The outer half of a toy robot's left leg turns a crank's motion into steps. Measured forward and up from the crank pin, on the plane where an inner cover closes the leg: the ankle is at (1.5, −82), the cover's 2 mm pegs enter 4 mm at (13.5, −53) and (3.5, −61), and two 1.2 mm leads come out at (−9.2, −56). The crank pin runs on a 4 mm circle, and a fixed guide pin lies 31.9 mm from that circle's centre. Both pins have 4.2 mm shanks, 3.1 mm long, starting 0.3 mm inside the plane, with 8 mm heads beyond. The foot, 31 mm wide and 11.6 mm high above the ankle, rocks 7° each way of a middle position, 6° toe-down to the leg's forward axis, on a 3.2 mm peg that ends 17.4 mm out. An arm swings past 19.8 mm out. A blocked crank pushes with 28 N. 100,000 a year.

Both pins bear in one flat plate, 2.4 mm thick, which leaves 0.7 mm of end play on the shanks. The crank pin gets a round 4.5 mm eye. The guide pin's distance changes by 4 mm each way, so it gets a slot 4.5 mm wide and 13.2 mm long.

On the plate stand hollow rounded shapes for hip, thigh, knee and shin, with 1.3 mm walls. They stiffen it, and they keep clear of both pin heads. All of them rise outward from the closing plane, so the half leaves a simple mould. The band round the knee is hollowed to a 1.3 mm wall as well: solid, it would thicken the wall beside the slot to about 3.3 mm and leave a sink mark. ABS is tough enough and takes the pegs' grip.

Below, the leg becomes half a fork that arches over the foot, topping out 13.3 mm above the ankle so the foot can rock. Its 3.5 mm hole takes the outer peg. Posts inside have ribbed holes for the cover's pegs. A half-round notch closes with the cover round both leads, but alone it wouldn't hold them: side by side they take 2.4 mm of its 2.5 mm, so a tug would slide them through and reach the solder. The pair is therefore tied in a knot just inside the notch, at least 3.5 mm thick, with slack left toward the foot.

CAD program (CadQuery, mm):

```python
"""Left leg. The origin is the crank pin on the closing plane; X is forward, Y up. It is drawn rising toward +Z and mirrored at the end, so outward is -Z."""

import math
import cadquery as cq

DRAFT = 0.6
WALL = 1.3
RIB_GRIP, RIB_ROOM, RIB_ARC = 0.09, 0.25, 12  # a peg crushes six ribs, which take a fifth of a wider hole's round


def polar(radius, angle, about=(0, 0)):
    return about[0] + radius * math.cos(math.radians(angle)), about[1] + radius * math.sin(math.radians(angle))


THROW = 4
GUIDE_AT = (5, -31.5)
LEG_PLATE = 2.4
ANKLE_AT = (1.5, -82)
ANKLE_MID = -6
PIN_SHANK = (4.2, 3.1)
LEFT_PLATE = [(-8, 7, 6), (-10.5, -18, 20), (-6, -42, 20), (-5.5, -62), (14, -64), (22, -52, 10), (22.5, -30, 20), (15, -4, 20), (6, 7, 6)]
HIP_BALL = ((-0.8, -13.3), 8.6, 8.6, 0, 12)
THIGH = ((11.5, -17), 7, 17, 14, 13)
KNEE = ((13.5, -28), 8.2, 13, 5, 13)
KNEE_BAND, KNEE_BAND_Y = ((13.3, -26), 9, 30, 0, 13.4), (-39, -29.5)
SHIN = ((12.6, -51), 9.4, 24, -5, 13.3)
CALF = ((-3.5, -68), 9.8, 16.5, 0, 9.5)
INSTEP = ((5, -67), 9.5, 15, 0, 10)
LEG_PEGS, LEG_PEG_D = [(13.5, -53), (3.5, -61)], 2
WIRE_HOLE_AT, WIRE_HOLE_D = (-9.2, -56), 2.5  # the leg's halves close round both leads here, loosely; a knot inside, at least 3.5 thick, takes a pull off the solder
ARCH, ARCH_DROP, FORK_RIDGE = (15.6, 20.3), 7, (0.8, 0.3)
FORK = [(-13.5, 20), (-13.5, 10, 4), (-3.5, -6, 4), (3.5, -6, 4), (12, 10, 4), (12, 20)]
ANKLE_D = 3.2
LOBE_STEPS = 20  # a quarter of a lobe is drawn through a grid of this many steps each way


def outline(corners):
    """A closed wire through corners (x, y), or (x, y, radius) where they are rounded."""
    ends = []
    for before, (x, y, *radius), after in zip(corners[-1:] + corners[:-1], corners, corners[1:] + corners[:1]):
        at = cq.Vector(x, y)
        back, on = ((cq.Vector(*p[:2]) - at).normalized() for p in (before, after))
        half = math.acos(max(-1, back.dot(on))) / 2
        r = radius[0] if radius else 0
        crest = at + (back + on).normalized() * (r / math.sin(half) - r) if r else None
        ends.append((at + back * (r / math.tan(half)), crest, at + on * (r / math.tan(half))))
    path = cq.Workplane("XY").moveTo(ends[-1][2].x, ends[-1][2].y)
    for start, crest, end in ends:
        path = path.lineTo(start.x, start.y)
        if crest is not None:
            path = path.threePointArc(crest, end)
    return path.close()


def placed(body, at, turn):
    return body.rotate((0, 0, 0), (0, 0, 1), turn).translate((*at, 0))


def shares(t, weight):
    """How much each of a conic's three poles counts at t."""
    parts = (1 - t) ** 2, 2 * t * (1 - t) * weight, t**2
    return [part / sum(parts) for part in parts]


def lobe(size, wall=0, blunt=0.9, full=0.78):
    """A smooth shell's body: it rises with draft from a rounded outline to its crown. Fullness and bluntness: 0.71 an ellipse, 5 nearly square. With a wall: the room inside."""
    middle, across, along, turn, height = size
    across, along, height = across - wall, along - wall, height - wall
    lean = height * math.tan(math.radians(2 * DRAFT)) / min(across, along)

    grid = []
    for i in range(LOBE_STEPS + 1):
        start, corner, end = shares(i / LOBE_STEPS, full)
        row = []
        for j in range(LOBE_STEPS + 1):
            foot, shoulder, crown = shares(j / LOBE_STEPS, blunt)
            scale = foot + shoulder * (1 - lean)
            row.append(cq.Vector(across * (start + corner) * scale, along * (corner + end) * scale, height * (shoulder + crown)))
        grid.append(row)

    quarter = cq.Face.makeSplineApprox(grid, tol=0.002, minDeg=3, maxDeg=8)
    sides = [quarter, quarter.mirror("YZ"), quarter.mirror("YZ").mirror("XZ"), quarter.mirror("XZ")]
    rim = [edge for side in sides for edge in side.Edges() if edge.Center().z < 0.01]
    base = cq.Face.makeFromWires(cq.Wire.assembleEdges(rim))
    body = cq.Solid.makeSolid(cq.Shell.makeShell([*sides, base]))
    return placed(cq.Workplane(obj=body), middle, turn)


def ribbed_bore(at, d, depth, lead=0.15):
    """The hole for a peg of diameter d: six ribs grip it, and give where the sizes scatter."""
    r = (d + RIB_ROOM) / 2
    hole = (
        cq.Workplane("XZ")
        .polyline([(0, 0), (r + lead, 0), (r, lead), (r, depth), (0, depth)])
        .close()
        .revolve(360, (0, 0, 0), (0, 1, 0))
    )
    inner, outer = (d - RIB_GRIP) / 2, d
    for k in range(6):
        a, b, c = 60 * k - RIB_ARC / 2, 60 * k, 60 * k + RIB_ARC / 2
        rib = (
            cq.Workplane("XY", origin=(0, 0, 0.5))
            .moveTo(*polar(outer, a))
            .threePointArc(polar(outer, b), polar(outer, c))
            .lineTo(*polar(inner, c))
            .threePointArc(polar(inner, b), polar(inner, a))
            .close()
            .extrude(2 * depth)
        )
        hole = hole.cut(rib)
    return hole.translate((*at, 0))


def arch(wall=0):
    """The room that the foot rocks in, or with a wall the fork's outside."""
    side = cq.Plane(origin=(-40, -ARCH_DROP, 0), xDir=(0, 0, -1), normal=(1, 0, 0))
    room = cq.Workplane(side).ellipse(ARCH[0] + wall, ARCH[1] + wall).extrude(80)
    return placed(room, ANKLE_AT, ANKLE_MID)


def wire_notch():
    notch = cq.Workplane("XY").cylinder(6, WIRE_HOLE_D / 2).rotate((0, 0, 0), (0, 1, 0), 90)
    return placed(notch, WIRE_HOLE_AT, -48)


def knee_band(wall=0):
    """The band round the knee. With a wall: the room inside, for a solid band would leave a sink mark."""
    low, high = KNEE_BAND_Y[0] + wall, KNEE_BAND_Y[1] - wall
    band = cq.Workplane("XY", origin=(12.5, (low + high) / 2, 0)).rect(25, high - low).extrude(15, taper=DRAFT)
    return lobe(KNEE_BAND, wall).intersect(band)


def leg_shell(sizes):
    """Half a leg: hollow lobes on the seam, running into half of the fork."""
    post_r = (LEG_PEG_D + 2.4) / 2
    post_tip = post_r - 17 * math.tan(math.radians(DRAFT))
    posts = cq.Workplane("XY").newObject([cq.Solid.makeCone(post_tip, post_r, 17, cq.Vector(*at, -1)) for at in LEG_PEGS])

    fork = placed(outline(FORK).extrude(20, taper=DRAFT), ANKLE_AT, ANKLE_MID)
    ridge = cq.Workplane("XY", origin=(-0.2, 0, 14)).rect(12.4, FORK_RIDGE[0]).extrude(6)
    half = arch(WALL).intersect(fork)
    half = half.union(arch(WALL + FORK_RIDGE[1]).intersect(placed(ridge, ANKLE_AT, ANKLE_MID)))
    half = half.union(outline(LEFT_PLATE).extrude(LEG_PLATE))
    for body in [*(lobe(size) for size in sizes), knee_band()]:
        half = half.union(body)
    for room in [*(lobe(size, WALL) for size in sizes), knee_band(WALL)]:
        half = half.cut(room.cut(posts))
    ankle_hole = cq.Workplane("XY", origin=(*ANKLE_AT, 10)).circle((ANKLE_D + 0.3) / 2).extrude(10)
    return half.cut(arch()).cut(ankle_hole).cut(wire_notch())


limb = leg_shell([HIP_BALL, THIGH, KNEE, SHIN, INSTEP, CALF])

# the crank pin's hole, and the guide pin's slot
reach = math.hypot(*GUIDE_AT)
limb = limb.cut(cq.Workplane("XY").circle((PIN_SHANK[0] + 0.3) / 2).extrude(LEG_PLATE + 1))
limb = limb.cut(
    cq.Workplane("XY", origin=(0, -reach, 0))
    .rect(PIN_SHANK[0] + 0.3, 2 * THROW + PIN_SHANK[0] + 1)
    .extrude(LEG_PLATE + 1)
    .edges("|Z")
    .fillet(2.2)
)

for at in LEG_PEGS:
    limb = limb.cut(ribbed_bore(at, LEG_PEG_D, 5))

result = limb.mirror("XY")
```
